This gear wheel takes the drive from a 10-tooth pinion (module 0.3, 20 degrees, shift +0.4) at 7.65 mm centre distance and passes up to 0.61 N m to its arbor, in a greased servo gearbox. That peak comes in starts, reversals and stalls of up to 1 s; the rated load is 0.124 N m, and the wheel turns at 380 rpm unloaded. From the wheel's lower face as datum, it sits against the arbor's own larger pinion at 0, and another wheel turns above from 2.4 mm. The arbor's seat is a ground-down run of that pinion's teeth: 11 teeth, module 0.4, shift +0.4, 4.9 mm over the tips, with a 0.15 mm chamfer at the upper end. A 6.5 mm shaft stands 9.8 mm from the axis. The ratio is 41:10, the mesh may have 0.02 mm of backlash, and the yearly number is 1,500.

At 0.61 N m the teeth carry 0.61 / 0.00615 = 99 N, and the flanks see roughly 2,050 MPa. That calls for case-hardened steel, here 16MnCr5, turned, broached and hobbed before hardening. Such flanks endure about 1,500 MPa, so they bear the peak only for short spells; at the rated 0.124 N m they see roughly 920 MPa.

The wheel has 41 teeth with a shift of -0.4, which balances the pinion's and keeps the centre distance. It is 12.66 mm across and clears the shaft by 0.22 mm. The face is 2.2 mm, which leaves 0.2 mm to the wheel above.

The bore is broached to the form of the arbor's teeth, 0.015 mm tight over the tips, so it centres on them and drives through them. The eleven teeth engage 0.45 mm deep. Torque puts 274 N on 10.9 mm² of flank, or 25 MPa if all share evenly. The 0.15 mm chamfer on the seat's upper end leads its tips into the press fit. The bore's own 0.05 mm lead-in, on the lower side, only breaks the edge at 4 mm diameter, where the arbor's 3.72 mm root stays clear.

The part in build123d (millimetres):

```python
"""Third wheel. Heights count from the underside of the gearbox's case, so the wheel's lower face lies at 18.45."""

from math import acos, cos, degrees, pi, radians, sin, tan
from build123d import *

def polar(centre, radius, angle):
    return (centre[0] + radius * cos(radians(angle)), centre[1] + radius * sin(radians(angle)))


SMALL_LEAD_IN = 0.05
STAGES = {1: (0.3, 8, 31, 0.5), 2: (0.3, 9, 33, 0.45), 3: (0.3, 10, 41, 0.4), 4: (0.4, 11, 38, 0.4)}
PRESSURE_ANGLE, BACKLASH, PINION_THINNING = 20, {1: 0.04, 2: 0.03, 3: 0.02, 4: 0.016}, 0.008  # the wheel takes the rest of a mesh's backlash
WHEEL_D = {k: m * (large + 2 - 2 * shift) for k, (m, _, large, shift) in STAGES.items()}
WHEEL_Z = {1: (17.25, 18.25), 2: (20.85, 22.05), 3: (18.45, 20.65), 4: (13.75, 18.25)}
WHEEL_PRESS = 0.015
WHEEL_BORE = {1: 2.4, 2: 2.7, 3: 4}
SEAT_D = {1: 3, 2: 3.3, 3: 4.9}


def level(z):
    return Plane.XY.offset(z)


def turned(points):
    """The solid that a half section (radius, height) sweeps about z."""
    with BuildPart(mode=Mode.PRIVATE) as solid:
        with BuildSketch(Plane.XZ):
            Polygon(*dict.fromkeys((round(r, 6), round(z, 6)) for r, z in points), align=None)
        revolve(axis=Axis.Z)
    return solid.part


def seats(places, d, mouth, floor, lead_in):
    """Bores from the height mouth to the height floor, chamfered at the mouth."""
    into = lead_in if floor > mouth else -lead_in
    bore = turned([(0, mouth), (d / 2 + lead_in, mouth), (d / 2, mouth + into), (d / 2, floor), (0, floor)])
    return [Pos(x, y) * bore for x, y in places]


def tooth_outline(module, teeth, shift, tip_d, thinning):
    """An involute spur gear with one tooth on +x."""
    pitch_r, tip_r, angle = module * teeth / 2, tip_d / 2, radians(PRESSURE_ANGLE)
    base_r, root_r = pitch_r * cos(angle), pitch_r - module * (1.25 - shift)
    thickness = module * (pi / 2 + 2 * shift * tan(angle)) - thinning

    def flank(r, side, tooth):
        roll = acos(min(1, base_r / r))
        half = thickness / (2 * pitch_r) + tan(angle) - angle - tan(roll) + roll
        return polar((0, 0), r, 360 * tooth / teeth + side * degrees(half))

    foot_r = max(base_r, root_r)
    radii = [foot_r + (tip_r - foot_r) * (k / 4) ** 1.5 for k in range(5)]
    with BuildSketch(mode=Mode.PRIVATE) as outline:
        with BuildLine():
            for k in range(teeth):
                for side in (-1, 1):
                    ThreePointArc(*[flank(r, side, k) for r in radii[:3]])
                    ThreePointArc(*[flank(r, side, k) for r in radii[2:]])
                    if foot_r > root_r:
                        Line(flank(root_r, side, k), flank(foot_r, side, k))
                RadiusArc(flank(tip_r, -1, k), flank(tip_r, 1, k), -tip_r)
                RadiusArc(flank(root_r, 1, k), flank(root_r, -1, k + 1), -root_r)
        make_face()
    return outline.sketch


def wheel_outline(stage):
    module, _, teeth, shift = STAGES[stage]
    return tooth_outline(module, teeth, -shift, WHEEL_D[stage], BACKLASH[stage] - PINION_THINNING)


def bore_outline(k):
    """The broached bore of a wheel: the form of its arbor's pinion, tight on tips and flanks."""
    module, teeth, _, shift = STAGES[k + 1]
    with BuildSketch(mode=Mode.PRIVATE) as outline:
        add(tooth_outline(module, teeth, shift, SEAT_D[k] - WHEEL_PRESS, PINION_THINNING + WHEEL_PRESS / 2))
        Circle(WHEEL_BORE[k] / 2)
    return outline.sketch


def prism(outline, z0, z1):
    with BuildPart(mode=Mode.PRIVATE) as solid:
        extrude(level(z0) * outline, amount=z1 - z0, dir=(0, 0, 1))
    return solid.part


k = 3

low, high = WHEEL_Z[k]
with BuildPart() as disc:
    add(prism(wheel_outline(k), low, high))
    add(seats([(0, 0)], WHEEL_BORE[k], *((high, low) if k == 1 else (low, high)), SMALL_LEAD_IN), mode=Mode.SUBTRACT)
    add(prism(bore_outline(k), low, high), mode=Mode.SUBTRACT)

result = disc.part
```
